A robot stands on two parallel T-slot rails, 45 x 45 mm, with centrelines 170 mm apart. We need the member that ties them together, 1,600 a year. An M8 screw comes through each rail on its centreline and reaches 13.5 mm past the inner face. The member also holds a table bracket by an M8 slot nut for 10 mm slots. The bracket's centre is 40 mm from the middle of the span, and in an emergency stop it pulls down with up to 2 kN. The top must not stand above the rails, and the place is dusty and gets weld spatter.

The gap between the rails is 170 - 45 = 125 mm, and that is the length. A sawn piece of 45 x 45 mm T-slot extrusion in 6063-T6 lies flush with the rails and brings a slot for the bracket on every side, so the bracket can slide to suit the table. Left open, the slots would catch dust and spatter, which can jam the nut. So flush aluminium cover strips for 10 mm slots are pressed in and close whatever length the bracket leaves free; plastic ones would melt under the spatter. Before the bracket slides, the strip beside it comes out, and a new one is cut to suit.

The extrusion's 6.75 mm centre bore is the right core for M8. Both ends are tapped 20 mm deep, which takes the 13.5 mm of screw with room to spare.

With 2 kN at 22.5 mm from one end, the bending moment is 2,000 × 22.5 × 102.5 / 125 = 36,900 Nmm. The 18 mm square core alone would see 36,900 / 961 = 38 MPa, and the outer section helps it. The slot is 10.2 mm wide with 4 mm lips, so the nut's guide step carries the downward pull by its shape.

The part in build123d (millimetres):

```python
"""Cross rail."""

from typing import NamedTuple
from build123d import *

RAIL = 45
RAIL_SLOT = 10.2
RAIL_LIP = 4
RAIL_CORE = 18
BOLT_PITCH = 170
PITCH = {2.5: 0.45, 3: 0.5, 4: 0.7, 5: 0.8, 6: 1, 8: 1.25, 10: 1.5, 12: 1.75}
FLIP = Rot(180, 0, 0)


def corners(outline):
    """Radius and z of each corner of a turned outline; a row is (diameter, z) or (diameter, z, chamfer)."""
    plain, out = [Vector(row[0] / 2, row[1]) for row in outline], []
    for k, (row, p) in enumerate(zip(outline, plain)):
        out += [p + (q - p).normalized() * row[2] for q in (plain[k - 1], plain[(k + 1) % len(plain)])] if len(row) > 2 else [p]
    return [(p.X, p.Y) for p in out]


def half_section(outline):
    with BuildSketch(Plane.XZ) as sketch:
        with BuildLine():
            Polyline(corners(outline), close=True)
        make_face()
    return sketch.sketch


def turned(outline):
    with BuildPart() as part:
        revolve(half_section(outline), Axis.Z)
    return part.part


class Holes(NamedTuple):
    """Like holes; each place has its z pointing out of the mouth."""
    name: str
    places: tuple
    kind: str  # drill, tap, ream, or face for a flat seat
    d: float
    depth: float
    through: bool = True
    well: tuple = ()  # counterbore: diameter, depth
    sink: float = 0  # countersink diameter
    fine: float = 0

    pitch = property(lambda h: h.fine or PITCH[h.d])
    pilot = property(lambda h: {"drill": h.d, "face": h.d, "ream": h.d - 0.2}.get(h.kind) or round(h.d - h.pitch, 2))
    pilot_depth = property(lambda h: h.depth + (0 if h.through or h.kind == "drill" else 1 if h.kind == "ream" else 2 * h.pitch))


def drill(*sets, over=0.0):
    """Cuts the holes in the part being built; over clears what stands above a mouth."""
    for h in sets:
        mouth = [(h.well[0], over), (h.well[0], -h.well[1]), (h.d, -h.well[1])] if h.well else [(h.d, over)]
        if h.sink:
            mouth = [(h.sink + 2 * over, over), (h.d, (h.d - h.sink) / 2)]
        step = [(h.pilot, -h.depth), (h.pilot, -h.pilot_depth)] if h.pilot_depth > h.depth else []
        tip = 0 if h.through else h.pilot * 0.18
        cutter = turned([(0, over), *mouth, (h.d, -h.depth), *step, (0, -h.pilot_depth - tip)])
        with Locations(*h.places):
            add(cutter, mode=Mode.SUBTRACT)


def rail_section():
    with BuildSketch() as sketch:
        RectangleRounded(RAIL, RAIL, 3)
        lip, floor = RAIL / 2 - RAIL_LIP, RAIL_CORE / 2
        half = [(floor, 4), (lip - 3.5, 10), (lip, 10), (lip, RAIL_SLOT / 2), (RAIL, RAIL_SLOT / 2)]
        with PolarLocations(0, 4):
            Polygon(*[(x, -y) for x, y in half], *half[::-1], align=None, mode=Mode.SUBTRACT)
        with GridLocations(33, 33, 2, 2):
            RectangleRounded(7.5, 7.5, 1.5, mode=Mode.SUBTRACT)
        Circle(3.375, mode=Mode.SUBTRACT)
    return sketch.sketch


def cross_rail_holes():
    return Holes("end threads", (FLIP, Pos(0, 0, BOLT_PITCH - RAIL)), "tap", 8, 20, False)


with BuildPart() as part:
    extrude(rail_section(), BOLT_PITCH - RAIL)  # aluminium cover strips close the free lengths of its slots
    drill(cross_rail_holes())

result = part.part
```
